An ejector block is clamped between a valve body and a flat rear cover, and air passes through or stands in openings on both its faces. Each face needs this seal. Heights are from the block's bottom edge, on its centre line. The round-ended outlines to seal are: exhaust, 7.4 mm wide, 9.3 to 18.2; stage two, 7.4 wide, 24.5 to 37.5; stage one, 7.4 wide, 41.5 to 52.5; drive air, 5 wide, 59.3 to 67.5. They must stay clear inside. Both faces have the same pocket, 0.9 mm deep, reaching 1.1 mm beyond each outline, with a 2.2 mm channel linking them along the centre line. Drive air reaches 0.7 MPa, while the stages run under vacuum. The block is handled on edge during assembly. Oil-free air, 5 to 50 °C. At two per unit that makes 40,000 a year.

Four loops must be sealed on each face, and both pockets are alike, so one NBR moulding serves front and rear. Strips 2 mm wide join the loops along the centre line, which leaves one piece to place instead of four.

Each loop is a 0.8 mm carrier, 1 mm wide, with a 0.7 mm rib on both faces. Over the ribs it is 1.15 mm thick, so the 0.9 mm pocket squeezes it by 0.25 mm, or 22%. The block and its neighbours still meet face to face.

Drive air pushes its loop outward with 0.7 MPa × 0.9 mm = 0.63 N per millimetre. The pocket wall is only 0.1 mm away and backs the carrier, while that gap gives the rubber room to bulge.

Twenty pips on the outer edge stand 0.25 mm out and grip the wall, so the gasket stays put while the block is on edge.

The part in CadQuery (millimetres):

```python
"""Block gasket."""

import cadquery as cq

GASKET_T = 1.15
CARRIER_T = 0.8
BEAD = 1
BULGE = 0.1
WINDOW_W = 7.4
DRIVE, STAGE_1 = (5, [(0, 61.8), (0, 65)]), (WINDOW_W, [(0, 45.2), (0, 48.8)])
STAGE_2, EXHAUST = (WINDOW_W, [(0, 32.2), (0, 33.8)]), (WINDOW_W, [(0, 13), (0, 14.5)])
CHECK = (WINDOW_W, [(0, 28.2), STAGE_2[1][1]])
BLOCK_WAYS = [DRIVE, STAGE_1, CHECK, EXHAUST, (0, [EXHAUST[1][0], DRIVE[1][0]])]

# Centres of the pips, evenly spaced along the outline
PIPS = [
    (4.342, 11.201),
    (2.986, 18.129),
    (1.716, 23.824),
    (4.7, 30.066),
    (3.276, 37.171),
    (3.307, 41.860),
    (4.697, 48.978),
    (1.0, 54.687),
    (3.420, 61.056),
    (1.855, 67.968),
    (-3.5, 64.961),
    (-1.145, 58.492),
    (-3.031, 52.392),
    (-4.7, 45.396),
    (-1.0, 39.686),
    (-4.697, 33.976),
    (-4.390, 26.522),
    (-1.0, 20.774),
    (-4.666, 15.063),
    (-1.899, 8.701),
]


def tracks(ways, thickness, grow=0):
    """Round-ended passages, wider by grow on each side, centred on the XY plane."""
    body = cq.Workplane("XY")
    for width, ((x, y0), (_, y1)) in ways:
        if (w := width + 2 * grow) <= 0:
            continue
        body = body.union(
            cq.Workplane("XY")
            .moveTo(x, (y0 + y1) / 2)
            .slot2D(y1 - y0 + w, w, 90)
            .extrude(thickness / 2, both=True)
        )
    return body


ways = BLOCK_WAYS
thickness = GASKET_T

pips = (
    cq.Workplane("XY")
    .pushPoints(PIPS)
    .circle(2.5 * BULGE)
    .extrude(CARRIER_T / 2, both=True)
)
carrier = tracks(ways, CARRIER_T, BEAD).union(pips).cut(tracks(ways, 2 * CARRIER_T))

passages = [way for way in ways if way[0]]
bead = tracks(passages, thickness, BEAD - 0.15).cut(
    tracks(passages, 2 * thickness, 0.15)
)

result = carrier.union(bead)
```
